- This part holds the pivot pin of a stair climber's swinging support arm in a hollow frame beam.
- Datum: the beam's inner face, on the pivot axis.
- The beam is a box section 80 mm across with 2 mm walls. A 24 mm hole passes through both. A sheet cover lies flat on the beam's outer face.
- The pin is 19.94 mm in diameter and 122 mm long. It goes in from outside, must not turn or creep out, and must come out again for service.
- The arm's bush flange turns 8.5 mm inboard of the datum.
- The arm loads the pin with up to 13 kN, 25 mm inboard of the datum.
- Left and right pins must share one axis after the frame is welded.
- Needed: 600 a year, for use in wet surroundings.

A pin resting directly in two 2 mm walls would crush them. This sleeve carries it over 88 mm and passes the load to both walls by welds. With 13 kN acting 17 mm beyond its mouth, the edge pressure on the 20 mm bore is about 38 MPa.

The body is turned to 23.8 mm, a slide fit in the 24 mm holes, and is 80 mm long like the beam, so it ends flush under the cover; the weld there is ground flat. A 28 mm collar stops it against the inner wall. The collar is 8 mm long, which leaves 0.5 mm to the arm's flange, and a radial M4 hole in it takes a set screw that locks the pin.

S355 bar welds readily to the beam. Welding pulls the bores out of line, so the left and right ones are reamed together to 20 mm afterwards. A bore turned to 20 mm from the start would leave the reamer nothing to cut. It is therefore turned to 19.5 mm before welding, which lets the reamer correct bores that lie up to 0.25 mm off the common axis.

CAD program (build123d, mm):

```python
"""Sleeve. The seat of an arm pin, which a set screw in its collar locks."""

from math import radians, sin, tan
from build123d import *

BEAM_HALF = 40
SLEEVE_D = 26
SLEEVE_BORE = 19.5  # as turned; left and right are reamed together to 20 after welding
SLEEVE_PROUD = 8
AFT = (-1, 0, 0)
ON_FLOOR = (Align.CENTER, Align.CENTER, Align.MIN)


def rounded_path(points, closed=False):
    """Lines through the points, each given as (point, radius); a radius of 0 leaves a sharp corner."""
    spots = [Vector(p) for p, _ in points]
    legs = []
    for k, (spot, (_, radius)) in enumerate(zip(spots, points)):
        if not radius:
            legs.append((spot, None, spot))
            continue
        back, on = (spots[k - 1] - spot).normalized(), (spots[(k + 1) % len(spots)] - spot).normalized()
        half = radians(back.get_angle(on)) / 2
        reach = radius / tan(half)
        legs.append((spot + back * reach, spot + (back + on).normalized() * (radius / sin(half) - radius), spot + on * reach))
    edges = []
    for k, (start, middle, end) in enumerate(legs):
        if middle is not None:
            edges.append(Edge.make_three_point_arc(start, middle, end))
        following = legs[(k + 1) % len(legs)][0]
        if (closed or k + 1 < len(legs)) and (following - end).length > 1e-6:
            edges.append(Edge.make_line(end, following))
    return Wire(edges)


def outline(*points):
    """A face through (x, y) or (x, y, corner radius)."""
    area = sum(a[0] * b[1] - b[0] * a[1] for a, b in zip(points, points[1:] + points[:1]))
    return Face(rounded_path([(p[:2], p[2] if len(p) > 2 else 0) for p in (points if area > 0 else points[::-1])], closed=True))


def half_section(*points):
    """The face to revolve about Z, through (diameter, z) or (diameter, z, chamfer)."""
    corners = []
    for k, point in enumerate(points):
        spot = Vector(point[0] / 2, point[1])
        if len(point) > 2:
            for other in (points[k - 1], points[(k + 1) % len(points)]):
                corners.append(spot + (Vector(other[0] / 2, other[1]) - spot).normalized() * point[2])
        else:
            corners.append(spot)
    return Plane.XZ * outline(*[(c.X, c.Y) for c in corners])


def facing(point, way, across=None):
    return Location(Plane(origin=point, x_dir=across, z_dir=way))


def drill(points, way, d, depth):
    """Holes from points on a face, going in along way."""
    with Locations(*[facing(p, way) for p in points]):
        Cylinder(d / 2, depth, align=ON_FLOOR, mode=Mode.SUBTRACT)


def sleeve_section():
    """Passes through a beam; z = 0 under its collar."""
    length = 2 * BEAM_HALF
    return half_section((SLEEVE_BORE, -length, 0.5), (SLEEVE_D - 2.2, -length, 0.5), (SLEEVE_D - 2.2, 0), (SLEEVE_D + 2, 0), (SLEEVE_D + 2, SLEEVE_PROUD, 0.5), (SLEEVE_BORE, SLEEVE_PROUD, 0.5))


with BuildPart() as sleeve:
    revolve(sleeve_section())
    drill([(SLEEVE_D / 2 + 1, 0, SLEEVE_PROUD / 2)], AFT, 4, SLEEVE_D / 2)

result = sleeve.part
```
